Under each end of a furnace's cabinet, 135 kg with the furnace, stand two levelling feet. This part lies on the thin floor above them and leads their load into the side wall.

- The floor is 2 mm steel, flat over 609 mm from front to rear.
- Datum: the line through the two foot axes, on the floor's top face. The feet are 530 mm apart, placed evenly about the middle.
- Their M16 studs screw into nuts welded under the floor, and rise up to 40 mm above the floor.
- The side wall's inner face is 35.5 mm outboard of this line.
- At one end of the cabinet a post stands 38 mm inboard of the line.
- Worst load: about 700 N upward at each rear foot, when someone pushes the open lid backward and the front feet unload.
- Both ends of the cabinet take the same part, so 120 are needed a year.

Each foot pushes up 35.5 mm away from the side wall. At 700 N that is 700 × 0.0355 = 25 N m, which a 2 mm floor shouldn't carry alone. I lay a folded channel over each pair of feet and weld it to floor and wall. It is 3 mm S235, laser-cut and bent twice, then coated with the cabinet.

The channel is 71 mm wide, twice the distance from foot to wall. The studs therefore pass through the middle of its web, and one flange lies against the side wall, where it can be welded. The other flange stiffens the free edge and stays 2.5 mm clear of the post. Both are 25 mm high.

It is 600 mm long, so it lies within the floor's flat 609 mm. Two 17.5 mm holes, 530 mm apart, let the M16 studs rise through when the feet are screwed in. The section is symmetrical, so one part serves both ends.

CAD program (build123d, mm):

```python
"""Base channel."""

from math import atan2, cos
from build123d import *

SHEET = 1.5  # painted steel
HEAVY = 3.0  # the channel's sheet
CLEAR = {3: 3.4, 4: 4.5, 5: 5.5, 6: 6.6, 8: 9, 14: 14.5, 16: 17.5}  # clearance holes
CAB_L = 1150
CAB_IN_X = CAB_L / 2 - SHEET
FOOT_X = 538
FOOT_Y = 265
CHANNEL_L = 600
CHANNEL_H = 25


def both_sides(half, *middle):
    """Half an outline, what lies on its middle line, and the half mirrored."""
    return [*half, *middle, *[(-p[0], *p[1:]) for p in reversed(half)]]


def band(points, t, r):
    """Section of bent sheet, t thick to the left of the points; r, or a corner's third figure, is the inside radius."""
    corners = [Vector(p[0], p[1]) for p in points]
    ways = [(b - a).normalized() for a, b in zip(corners, corners[1:])]
    lefts = [Vector(-way.Y, way.X) for way in ways]
    edges, ends = [], []
    for depth in (0, t):
        here = start = corners[0] + lefts[0] * depth
        for k in range(1, len(points) - 1):
            turn = atan2(ways[k - 1].cross(ways[k]).Z, ways[k - 1].dot(ways[k]))
            inner = points[k][2] if len(points[k]) > 2 else r
            reach = inner + t if turn > 0 else -inner
            middle = (lefts[k - 1] + lefts[k]).normalized()
            centre = corners[k] + middle * (reach / cos(turn / 2))
            arc = [centre - left * (reach - depth) for left in (lefts[k - 1], middle, lefts[k])]
            edges += [Edge.make_line(here, arc[0]), Edge.make_three_point_arc(*arc)]
            here = arc[2]
        end = corners[-1] + lefts[-1] * depth
        edges.append(Edge.make_line(here, end))
        ends.append((start, end))
    face = Face(Wire(edges + [Edge.make_line(a, b) for a, b in zip(*ends)]))
    return face if face.normal_at().Z > 0 else -face


def channel(width, height, t):
    """Section of a U that stands on its back."""
    return band(both_sides([(-width / 2, height), (-width / 2, 0)]), t, t)


x = FOOT_X
length = CHANNEL_L
pitch = 2 * FOOT_Y
hole = CLEAR[16]

with BuildPart() as member:
    extrude(Plane.XZ * channel(2 * (CAB_IN_X - x), CHANNEL_H, HEAVY), length / 2, both=True)
    with GridLocations(0, pitch, 1, 2):
        Hole(hole / 2)

result = member.part
```
